- Holds the socket into which a site plugs its light curtain or scanner, at the back edge of a machine's steel deck.
- Datum: the deck's top, below the panel's outer face, on which the socket seats. x runs inward, z up.
- Socket: M20 body through a panel, its axis at z = 32, facing outward. The nut behind is 26 across flats and 6 thick.
- Deck: two M5 threads at x = 18, 24 mm apart.
- Room: 157 mm between two legs, and 172 mm up to a shelf.
- Someone will tug at the cable: 100 N.
- Indoors, dust and splashes. 50 a year.

An angle does this: one leg stands for the socket, the other lies on the deck. It is 40 mm wide, 52 mm high and 26 mm deep, bent from 3 mm DC01.

The 20.5 mm hole sits at 32 mm, which keeps the nut's corners 14 mm above the foot. The two 5.5 mm holes in the foot lie far enough back for the screw heads to clear the nut, so a key reaches them from above.

A 100 N tug straight out bends the sheet just above the fold. With a lever of 29 mm and a 40 x 3 mm section that is 2900/60 = 48 MPa, under the 140 MPa or so at which this soft steel may begin to yield.

A tug down and outward is worse, and sets the thickness. The cable leaves its plug some 50 mm in front of the panel, so the lever grows to √(29² + 50²) = 58 mm and the stress to 5800/60 = 97 MPa, still under yield. Thinner sheet would stay bent: at 2 mm the same tug gives 5800/26.7 = 217 MPa.

Laser-cut, one bend, powder coated.

The model, in build123d:

```python
"""Socket bracket."""

import math
from types import SimpleNamespace
from build123d import *

PANEL_T = 3  # a tug down and outward on the cable would leave 2 bent
GUARD_SOCKET_Z = 32
SOCKET_BRACKET = (26, 40, 52)
CLEARANCE = {2.5: 2.9, 3: 3.4, 4: 4.5, 5: 5.5, 6: 6.6, 8: 9, 10: 11, 12: 13.5}
SUNK_HEAD = 2.24  # ISO 10642, times the thread
UNDER = (Align.CENTER, Align.CENTER, Align.MAX)
FLIP = Rot(180, 0, 0)
X, Y, Z = Vector(1, 0, 0), Vector(0, 1, 0), Vector(0, 0, 1)


def sin(degrees):
    return math.sin(math.radians(degrees))


def tan(degrees):
    return math.tan(math.radians(degrees))


def figure(points):
    """A flat face through (x, y) corners; a third number rounds the corner, or chamfers it if it is negative."""
    corners = []
    for before, here, after in zip(points[-1:] + points[:-1], points, points[1:] + points[:1]):
        p, size = Vector(here[:2]), here[2] if len(here) > 2 else 0
        a, b = (Vector(before[:2]) - p).normalized(), (Vector(after[:2]) - p).normalized()
        half = a.get_angle(b) / 2
        back = size / tan(half) if size > 0 else -size
        crown = p + (a + b).normalized() * (size / sin(half) - size) if size > 0 else None
        corners.append((p + a * back, crown, p + b * back))
    edges = []
    for (start, crown, end), following in zip(corners, corners[1:] + corners[:1]):
        if (end - start).length > 1e-6:
            edges.append(Edge.make_line(start, end) if crown is None else Edge.make_three_point_arc(start, crown, end))
        if (following[0] - end).length > 1e-6:
            edges.append(Edge.make_line(end, following[0]))
    face = Face(Wire(edges))
    return face if face.normal_at().Z > 0 else -face


def folded(line, t, radius=None):
    """The edge view of a bent sheet: line runs along one of its faces, and the metal lies to the left of it."""
    radius, points = radius or t, [Vector(p) for p in line]
    normals = [Z.cross((b - a).normalized()) for a, b in zip(points, points[1:])]
    near, far = [], []
    for p, a, b in zip(points, normals[:1] + normals, normals + normals[-1:]):
        turn, q = a.cross(b).Z, p + (a + b) * (t / (1 + a.dot(b)))
        radii = (0, 0) if abs(turn) < 1e-9 else (radius + t, radius) if turn > 0 else (radius, radius + t)
        near.append((p.X, p.Y, radii[0]))
        far.append((q.X, q.Y, radii[1]))
    return figure(near + far[::-1])


def facing(point, out, x=None):
    """A place on a face, its z pointing out of the metal."""
    return Location(Plane(origin=point, z_dir=out, x_dir=x))


def grid_of(xs, ys, z, down=False):
    return [Pos(x, y, z) * (FLIP if down else Pos()) for x in xs for y in ys]


def both(size):
    return (-size, size)


def plain(places, d, depth, sink=0, flat=False, ream=False, through=True):
    """A set of like holes. sink: diameter of a 90 degree countersink; flat: a counterbore."""
    return SimpleNamespace(places=places, d=d, depth=depth, sink=sink, flat=flat, ream=ream, through=through and not flat, pitch=0)


def clear(places, m, depth, sunk=False):
    return plain(places, CLEARANCE[m], depth, sink=SUNK_HEAD * m * sunk)


def drill(*sets):
    """Cuts sets of holes into the part that is being built."""
    for h in sets:
        with Locations(*h.places):
            Cylinder(h.d / 2, h.depth, align=UNDER, mode=Mode.SUBTRACT)
            if h.pitch and not h.through:
                Cylinder((h.d - h.pitch) / 2, h.depth + 2 * h.pitch, align=UNDER, mode=Mode.SUBTRACT)
            if h.sink:
                with Locations((0, 0, 0.3)):
                    Cone(h.d / 4, h.sink / 2 + 0.3, h.sink / 2 + 0.3 - h.d / 4, align=UNDER, mode=Mode.SUBTRACT)


SOCKET_BRACKET_LINE = [(0, SOCKET_BRACKET[2]), (0, 0), (SOCKET_BRACKET[0], 0)]
GUARD_SOCKET = facing((0, 0, GUARD_SOCKET_Z), -X, Y)


def socket_bracket_bolts(z):
    return grid_of([SOCKET_BRACKET[0] - 8], both(SOCKET_BRACKET[1] / 2 - 8), z)


with BuildPart() as bracket:
    extrude(Plane.XZ * folded(SOCKET_BRACKET_LINE, PANEL_T), SOCKET_BRACKET[1] / 2, both=True)
    drill(clear(socket_bracket_bolts(PANEL_T), 5, PANEL_T), plain([GUARD_SOCKET], 20.5, PANEL_T))

result = bracket.part
```
